- Middle gear of a small plastic drive: takes power from one pinion on a neighbouring axle and hands it back to a wheel on the same axle, 6:1 in total.
- It spins freely on the output shaft, which turns four times slower the same way. The shaft is drafted by 0.5 degree, and thickens from 5.56 mm at z -1.2 to 5.67 mm at z 5.
- Neighbouring axle: 11.25 mm away, module 0.5.
- Heights from the case's joint: driving pinion, 9 teeth, up to z 3; driven wheel, 27 teeth, z 3.1 to 4.7.
- Thrust faces at z -1.3 and 5.1; crown teeth below reach z -1.75.
- Case walls 9.9 mm from the axis.
- 800 rpm; 28 N mm at motor stall; light grease.
- Yearly need: 6,000.

At 11.25 mm and module 0.5, each pair shares 45 teeth. That makes this wheel 36 teeth and its pinion 18, and 36/9 x 27/18 is the 6:1 asked for.

One acetal moulding carries both. The wheel is 19 mm over its tips, 0.4 mm from the case wall, and 1.8 mm thick. The pinion runs on to z 5, past the driven wheel's whole face. At stall it carries 28 / 4.5 = 6.2 N, about 22 MPa at the tooth root with a form factor of 0.35.

The thick shaft is what limits the pinion. With 18 teeth, about 1.25 mm of material stays between the roots and the bore. The bore is tapered like the shaft, with 0.15 mm play, and has a lead-in at the pinion's end.

A ring 0.5 mm deep is sunk into the wheel's back, so the gate's stub touches nothing.

CAD program (FreeCAD, mm):

```python
"""Large cluster gear."""

from math import acos, cos, pi, radians, sin, tan
import FreeCAD as App
import Part
from FreeCAD import Vector

FIT_DRAFT = 0.5  # on shafts and in their bores
LEAD_IN = 0.3
BOX_HALF = 9.4
MODULE = 0.5
PRESSURE = 20
BACKLASH = 0.05
ROOT_ROUND = 0.12
LARGE_WHEEL = (36, -0.45, 19, 16.45)
LARGE_PINION = (18, 0.5, 10.55, 8.3)
LARGE_Z = (-1.2, 0.6, 5)  # back, face, end of its pinion
WEB_DEPTH = 0.5
LARGE_WEB = (4.4, 6.8)
GEAR_PLAY = 0.15
SHAFT_D = 5.4
SHAFT_L = 37
FLAT_L = 8
FLAT_Z = SHAFT_L / 2 - FLAT_L


def polar(radius, angle):
    return Vector(radius * cos(angle), radius * sin(angle), 0)


def half_tooth(gear, radius):
    """Half the angle that an involute tooth takes at this radius."""
    teeth, shift, *_ = gear
    pressure = radians(PRESSURE)
    there = acos(min(MODULE * teeth / 2 * cos(pressure) / radius, 1))
    return (pi / 2 + 2 * shift * tan(pressure) - BACKLASH / MODULE / 2) / teeth + tan(pressure) - pressure - tan(there) + there


def gear_outline(gear):
    """Involute teeth with round roots, with a tooth on +X."""
    teeth, _, tip_d, root_d = gear
    root, tip = root_d / 2, tip_d / 2
    heel = root + ROOT_ROUND
    foot = max(heel, MODULE * teeth / 2 * cos(radians(PRESSURE)))
    pitch = 2 * pi / teeth
    edges = []
    for k in range(teeth):
        middle = k * pitch
        for side in (-1, 1):
            flank = [polar(r, middle + side * half_tooth(gear, r)) for r in (foot, (2 * foot + tip) / 3, tip)]
            edges.append(Part.Arc(*flank).toShape())
            if foot > heel:
                radial = [polar(r, middle + side * half_tooth(gear, foot)) for r in (heel, foot)]
                edges.append(Part.LineSegment(*radial).toShape())
        land = [polar(tip, middle + side * half_tooth(gear, tip)) for side in (-1, 1)]
        edges.append(Part.LineSegment(*land).toShape())
        edges.append(Part.Arc(
            polar(heel, middle + half_tooth(gear, foot)),
            polar(root, middle + pitch / 2),
            polar(heel, middle + pitch - half_tooth(gear, foot)),
        ).toShape())
    return Part.Face(Part.Wire(Part.sortEdges(edges)[0]))


def sunk_web(radii):
    """The ring that is taken out of a wheel's face at z = 0."""
    inner, outer = radii
    slope = WEB_DEPTH / tan(radians(80))
    core = Part.makeCone(inner, inner + slope, WEB_DEPTH)
    return Part.makeCone(outer, outer - slope, WEB_DEPTH).cut(core)


def boss(diameter, height, draft):
    """A round boss that widens from its free end at z = 0 to its root."""
    return Part.makeCone(diameter / 2, diameter / 2 + height * tan(radians(draft)), height)


def journal_d(from_flats):
    """The output shaft thickens by its draft from the flats toward the gear."""
    return SHAFT_D + 2 * from_flats * tan(radians(FIT_DRAFT))


hole = boss(journal_d(FLAT_Z + LARGE_Z[0]) + GEAR_PLAY, BOX_HALF, FIT_DRAFT)
web = sunk_web(LARGE_WEB)

back, face, end = LARGE_Z
wheel = gear_outline(LARGE_WHEEL).extrude(Vector(0, 0, face - back)).translated(Vector(0, 0, back))
pinion = gear_outline(LARGE_PINION).extrude(Vector(0, 0, end - face)).translated(Vector(0, 0, face))
gears = wheel.fuse(pinion)
gears = gears.cut(hole.translated(Vector(0, 0, back)))
gears = gears.cut(web.translated(Vector(0, 0, back)))

# the bore's rim on the end of the pinion
rim = [e for e in gears.Edges if e.isClosed() and abs(e.CenterOfMass.z - end) < 1e-4]
result = gears.makeChamfer(LEAD_IN, rim)
Part.show(result)
```
